- Closes the space where a 17 mm cable bundle loops across a painting robot's shoulder.
- Origin: the shoulder axis; x runs up the tail of the mounting plate.
- Mounting plate: 3 mm thick, a disc of 120 mm radius, open within 102 mm for the cables, with a tail 72 mm wide. Behind the disc the arm turns, so there is nothing to screw into.
- Behind the tail: M6 threads in the turret at (212, ±28) and (278, ±27).
- The plate has five slotted ears, 97 mm from the axis at 50°, 110°, 180°, 250° and 310°. Each takes a headed stud that enters 8 mm toward the tail and slides back.
- The tail lies in a recess 84 mm wide that ends at x = 306.
- A cable clamp stands 22 mm off the plate, from x = 186 to 200 and y = -14 to 25.5.
- Two M5 screw heads, 8.5 mm across and 5 mm high, stand on the plate at (245, ±22.5).
- Inside, air at 2 kPa, 3 kPa at most; outside, solvent and overspray.
- 400 a year.

Only the tail can take screws, yet air at 3 kPa pushes the disc off with about 136 N. So four M6 screws hold the tail, and five M4-tapped bosses inside the disc take studs that hook into the plate's ears. The tail ends at x = 294, which leaves room for the 8 mm slide.

A flat gasket needs screws all round to squeeze it. The cover seats metal to metal instead. A groove 3 mm wide and 1.85 mm deep holds a 2.5 mm sponge cord, squeezed by a quarter. The rim widens to 8 mm to carry it.

The cover is 56 mm high and 50 mm deep inside, well over the 22 mm clamp, so the loop can move. Walls are 6 mm, but 4 mm round the four screw pockets.

Sand-cast A356 suits a few hundred a year. The sides are drafted by 1.5°, but the rim and the bosses overhang the room inside, so a sand core forms it. Only the joint face, groove, holes and screw seats are machined. Paint covers the outside.

The part in CadQuery (millimetres):

```python
"""Shoulder cable cover."""

import math
import cadquery as cq

DRAFT = math.tan(math.radians(1.5))
STOCK = 3  # cast on to the joint face
PITCH = 0.7  # M4
CLEAR = 6.6  # M6
CORD_LAND = 8
CORD_GROOVE = (3, 1.85)


def polar(r, angle):
    return r * math.cos(math.radians(angle)), r * math.sin(math.radians(angle))


def keyhole(r, half, length, end=30, neck=14):
    """A disc with a tail along +x."""
    x = math.sqrt((r + neck + 0.2) ** 2 - (half + neck) ** 2)
    return [(0, 0, r), (x, -half - neck, -neck), (length - end, end - half, end), (length - end, half - end, end), (x, half + neck, -neck)]


def outline(circles, z=0, inset=0):
    """The wire of a belt of tangents and arcs laid round the circles."""
    circles = [(x, y, r - inset) for x, y, r in circles]
    pairs = list(zip(circles, circles[1:] + circles[:1]))
    ways = [math.degrees(math.atan2(b[1] - a[1], b[0] - a[0]) - math.acos((a[2] - b[2]) / math.dist(a[:2], b[:2]))) for a, b in pairs]
    belt = cq.Workplane("XY", origin=(0, 0, z))
    for k, (x, y, r) in enumerate(circles):
        wrap = (ways[k] - ways[k - 1]) % math.copysign(360, r)
        turns = [polar(r, ways[k - 1] + wrap * t) for t in (0, 0.5, 1)]
        start, middle, end = [(x + dx, y + dy) for dx, dy in turns]
        belt = belt.lineTo(*start) if k else belt.moveTo(*start)
        belt = belt.threePointArc(middle, end)
    return belt.close()


def taper(circles, rows):
    """A loft through one outline at rows of (height, inset)."""
    return cq.Workplane(obj=cq.Solid.makeLoft([outline(circles, z, inset).val() for z, inset in rows], True))


def capped(height, rise, inset):
    """Rows of a drafted cap whose top edge is bevelled and softened."""
    lean = (height - rise) * DRAFT
    return [(-STOCK, 0), (height - rise - 2, lean), (height - rise + 1.5, lean + 1),
            (height - 1, inset - 1.5), (height, inset + 1.5)]


rim = keyhole(120, 36, 294, 18)
rows = capped(56, 12, 13)
screws = [(212, 28, 90), (212, -28, -90), (278, 27, 80), (278, -27, -80)]  # x, y, the way their groove opens
spots = [screw[:2] for screw in screws]
studs = [polar(97, a) for a in (50, 110, 180, -110, -50)]
groove = 7
flange = 10
wall = 6


def recesses(grow=0, flare=3):
    return [[(x, y, groove + grow), (x + polar(30, way)[0], y + polar(30, way)[1], groove + flare)] for x, y, way in screws]


def cover_skin():
    top = rows[-1][0] + 1
    skin = taper(rim, rows)
    for recess in recesses():
        skin = skin.cut(taper(recess, [(flange + 2, 0), (top, -0.02 * top)]))
    return skin


def cover_room():
    mouth = [(-STOCK - 5, CORD_LAND - wall), (4, CORD_LAND - wall), (10, 0.3)]
    inner = mouth + [(z - wall * (1 if z > rows[-1][0] - 7 else 0.45), i) for z, i in rows[1:]]
    limit = min(r for x, y, r in rim if r > 0) - 1
    room = taper(rim, [(z, min(inset + wall, limit)) for z, inset in inner])
    top = inner[-1][0] + 1
    for recess in recesses(4, 8):
        room = room.cut(taper(recess, [(-10, 0), (top, -0.02 * top)]))
    for x, y in studs:
        room = room.cut(outline([(x, y, 5), (1.3 * x, 1.3 * y, 7)], -10).extrude(22))
    return room


def cord():
    """The middle line of the cord, which passes inside the screws."""
    sealed = cq.Face.makeFromWires(outline(rim, inset=CORD_LAND / 2 + 3).val())
    sealed = sealed.cut(*[cq.Face.makeFromWires(outline(recess, inset=-3).val()) for recess in recesses()])
    return sealed.Faces()[0].outerWire().offset2D(3)[0]


cover = cover_skin().cut(cover_room())

# joint face, milled over the whole outline and 3 round it
cover = cover.cut(outline(rim, -STOCK - 2, -3).extrude(STOCK + 2))

# cord groove
width, depth = CORD_GROOVE
path = cord()
band = path.offset2D(width / 2) + path.offset2D(-width / 2)
cover = cover.cut(cq.Workplane("XY").newObject(band).toPending().extrude(depth))

# blind M4 taps for the studs
d, depth = 4, 7
drill = round(d - PITCH + 0.01, 1)
drilled = depth + 3 * PITCH
tap = (
    cq.Workplane("XZ")
    .polyline([(0, 0), (d / 2, 0), (d / 2, depth), (drill / 2, depth), (drill / 2, drilled), (0, drilled + 0.18 * drill)])
    .close()
    .revolve(360, (0, 0), (0, 1))
)
for x, y in studs:
    cover = cover.cut(tap.translate((x, y, 0)))

# screw holes and their spot faces
cover = cover.cut(cq.Workplane("XY").pushPoints(spots).circle(CLEAR / 2).extrude(flange + 2))
cover = cover.cut(cq.Workplane("XY", origin=(0, 0, flange)).pushPoints(spots).circle(groove - 0.5).extrude(2))

result = cover
```
